We need a housing for the outer bearing of a belt drive's intermediate shaft, six a year.

It mounts on a 20 mm bracket plate with a 125 mm bore and four M12 threads on a 156 mm circle. Take the plate's outer face as zero, outwards positive. The bearing is a sealed spherical roller bearing, 60 × 110 × 34 mm, and its outer ring lies from −12.5 to +21.5 mm. The bearing at the shaft's other end, 253 mm away, holds the shaft lengthwise.

A pulley's web turns at +38 mm, and another pulley begins at −29 mm. The radial load is up to 25 kN. The housing must come off outwards, so that the belt can be changed. There is stone slurry outside the guard and damp inside it.

The other bearing already fixes the shaft, so this one must be free to move as the shaft warms. The bore is therefore plain, 110.02 mm right through, with no shoulder.

The bearing sits partly in the plate and partly outside. A spigot 18 mm long goes into the plate's bore, and a flange 22 mm thick stands outside, so the 40 mm bore covers the whole ring. With bolt heads the flange ends at 29.5 mm, 8.5 mm short of the pulley's web.

The spigot is 124.88 mm, loose enough to draw out by hand. It bears 25,000 / (124.88 × 18) = 11 MPa, which S355 takes easily. The flange is 184 mm across, enough to seat the M12 heads. The piece is round throughout, so it is turned; four 13.5 mm holes are drilled, and it is painted, save for the bore, the spigot and the flange's face on the plate. A coat of 0.06 mm would take up all of the spigot's 0.12 mm of play and close the bore to 109.90 mm, too tight for the bearing. These bare faces are greased at assembly against the damp.

The model, in build123d:

```python
"""Outer cartridge: the bearing's housing. z points outwards from the spigot's inner end; the plate's outer face lies at z = 18."""

import math
from build123d import *

EDGE = 1  # lead-in chamfer of turned pieces
CLEAR = {4: 4.5, 6: 6.6, 8: 9, 10: 11, 12: 13.5, 16: 17.5, 20: 22, 24: 25}
SPIGOT_FIT = 0.12
CARTRIDGE_W = 40
CARTRIDGE_PCD = 156
CARTRIDGE_SPIGOT = (125, 18)
CARTRIDGE = ([(CARTRIDGE_SPIGOT[0] - SPIGOT_FIT, CARTRIDGE_SPIGOT[1]), (184, CARTRIDGE_W - CARTRIDGE_SPIGOT[1])], [(98, 5), (110.02, 35)])  # H7
OUTER_CARTRIDGE = (CARTRIDGE[0], [(110.02, CARTRIDGE_W)])  # its bearing floats
ADD, CUT = Mode.ADD, Mode.SUBTRACT


def span(size):
    return (-size / 2, size / 2) if isinstance(size, (int, float)) else tuple(sorted(size))


def circle_of(count, pcd, start=0, at=(0, 0)):
    turns = [math.radians(start + 360 * k / count) for k in range(count)]
    return [(at[0] + pcd / 2 * math.cos(a), at[1] + pcd / 2 * math.sin(a)) for a in turns]


def prism(sketch, axis, size, mode=ADD):
    """Extrudes a sketch along an axis. The sketch is in (y, z) for X, (x, z) for Y and (x, y) for Z."""
    a, b = span(size)
    plane = {"X": Plane.YZ.offset(a), "Y": Plane.XZ.offset(-b), "Z": Plane.XY.offset(a)}[axis]
    extrude(plane * sketch, amount=b - a, dir=plane.z_dir, mode=mode)


def rod(d, axis, size, spots=((0, 0),), mode=ADD):
    with BuildSketch() as rounds:
        with Locations(*spots):
            Circle(d / 2)
    prism(rounds.sketch, axis, size, mode)


def holes(d, axis, size, spots=((0, 0),)):
    rod(d, axis, size, spots, CUT)


def outline(points, r=0):
    with BuildSketch() as shape:
        add(Face(Wire.make_polygon(points)))
        if r:
            fillet(shape.vertices(), r)
    return shape.sketch


def contour(steps, side):
    """(r, z) along steps of (diameter, length), or cones of (diameter, length, diameter), with a chamfer on each edge that stands out; side is 1 outside, -1 in a bore."""
    radii = [(step[0] / 2, step[::2][-1] / 2) for step in steps]
    points, z = [], 0
    for k, ((start, end), step) in enumerate(zip(radii, steps)):
        first = k == 0 or side * (start - radii[k - 1][1]) > EDGE
        last = k == len(steps) - 1 or side * (end - radii[k + 1][0]) > EDGE
        points += [(start - side * EDGE, z), (start, z + EDGE)] if first else [(start, z)]
        z += step[1]
        points += [(end, z - EDGE), (end - side * EDGE, z)] if last else [(end, z)]
    return list(dict.fromkeys(points))


def turned(outside, bore):
    rim = contour(outside, 1)
    core = contour(bore, -1) if bore else [(0, 0), (0, rim[-1][1])]
    revolve(Plane.XZ * outline(rim + core[::-1]), Axis.Z)


steps = OUTER_CARTRIDGE

with BuildPart() as piece:
    turned(*steps)
    holes(CLEAR[12], "Z", (0, CARTRIDGE_W), circle_of(4, CARTRIDGE_PCD, 45))

result = piece.part
```
